Inside a switch cabinet, plates and cross rails hang between horizontal rails on the two side walls. We want one such rail for all eight places, 2,400 a year.

It spans the front and rear post of one wall, which leave 680 mm between them. The posts' inner faces have 4.5 mm round holes in upright rows, 750 mm apart from row to row and at 25 mm pitch. They take 5.5 mm thread-forming screws. The frame is welded, so expect the 750 mm to vary by a millimetre or so.

The face toward the cabinet's inside has to stand 1.5 mm proud of the posts. It needs round 4.5 mm holes on a 25 mm grid, in two lines 25 mm apart, for whatever is fitted later. Wires are tied to the rail as well. Outward, the side cover's stiffeners start 29 mm from the posts' inner faces.

The worst load is 500 N downward near mid-span, from the site's cables. The air is dry, apart from rare splashes outside the cabinet.

The rail should take hardly any room from the cabinet's inside, so I put its depth between the posts. It is a channel of 1.5 mm galvanised DX51D, laser cut and bent twice, with its web inward and its 25 mm legs pointing to the side cover. The legs end 5.5 mm short of the stiffeners.

The channel is 676 mm long and clears each post by 2 mm. Only the web goes on, as two 40 mm wide tabs that lie on the posts. Their slots, 9 x 6 mm, take up the frame's scatter.

The web is 48 mm high, for two lines of holes. Rectangular openings of 11 x 10 mm between the round holes, and in the legs, take cable ties and save weight. Through these openings the section modulus is still about 1,210 mm³, so 500 N in the middle gives 500 x 750 / 4 / 1,210 = 77 MPa.

Galvanised sheet needs no coating after cutting in this dry place, and the bare zinc suits thread-forming screws.

CAD program (build123d, mm):

```python
"""Side rail. Runs along x, its web's face toward the cabinet's inside on z = 0 and the posts' inner faces on z = 1.5; the web goes on past the legs as two tabs."""

from build123d import *

SHEET = 1.5  # thickness and inner bend radius of frame, covers and rails
OPENING = 340  # half the room between two posts
GRID = 25
GRID_HOLE = 4.5
GRID_CLEAR = 6
GRID_Y = 375
RAIL_H = 48
RAIL_W = 25


def oblong(x0, x1, y0, y1, radius=0):
    with BuildSketch() as shape:
        with Locations(((x0 + x1) / 2, (y0 + y1) / 2)):
            Rectangle(abs(x1 - x0), abs(y1 - y0))
        if radius:
            fillet(shape.vertices(), radius)
    return shape.sketch


def folded(path, thickness, radius):
    """Section of a bent sheet: path is its middle line, radius the inner bend radius."""
    with BuildSketch() as section:
        with BuildLine():
            FilletPolyline(*path, radius=radius + thickness / 2)
        trace(line_width=thickness)
    return section.sketch


def prism(sketch, start, end, plane=Plane.XY, draft=0):
    """The sketch drawn out along the plane's normal; with draft it narrows toward end."""
    with BuildPart() as solid:
        for face in sketch.faces():
            face = face if face.normal_at().Z * (end - start) > 0 else -face
            extrude(plane.offset(start) * face, abs(end - start), taper=draft)
    return solid.part


def channel_section(width, depth, thickness, lip=0):
    """A U with its back's outside on y = 0 and its legs toward +y, with or without returned lips."""
    x, back, tip = (width - thickness) / 2, thickness / 2, depth - thickness / 2
    half = [(x, back), (x, tip), (width / 2 - lip, tip)] if lip else [(x, back), (x, depth)]
    return folded([(-a, b) for a, b in reversed(half)] + half, thickness, thickness)


with BuildPart() as rail:
    add(prism(channel_section(RAIL_H, RAIL_W, SHEET), 2 - OPENING, OPENING - 2, Plane.YZ))
    extrude(oblong(-GRID_Y - 8, GRID_Y + 8, 4 - RAIL_H / 2, RAIL_H / 2 - 4), SHEET)
    with BuildSketch():
        with GridLocations(GRID, GRID, 26, 2):
            Rectangle(11, 10)
        with GridLocations(GRID, GRID, 27, 2):
            Circle(GRID_HOLE / 2)
        with GridLocations(2 * GRID_Y, GRID, 2, 2):  # slots take up the welded frame's scatter
            SlotOverall(GRID_CLEAR + 3, GRID_CLEAR)
    extrude(amount=SHEET, mode=Mode.SUBTRACT)
    with BuildSketch(Plane.XZ):
        with Locations((0, 14)), GridLocations(GRID, 0, 26, 1):
            Rectangle(11, 10)
    extrude(amount=RAIL_H, both=True, mode=Mode.SUBTRACT)

result = rail.part
```
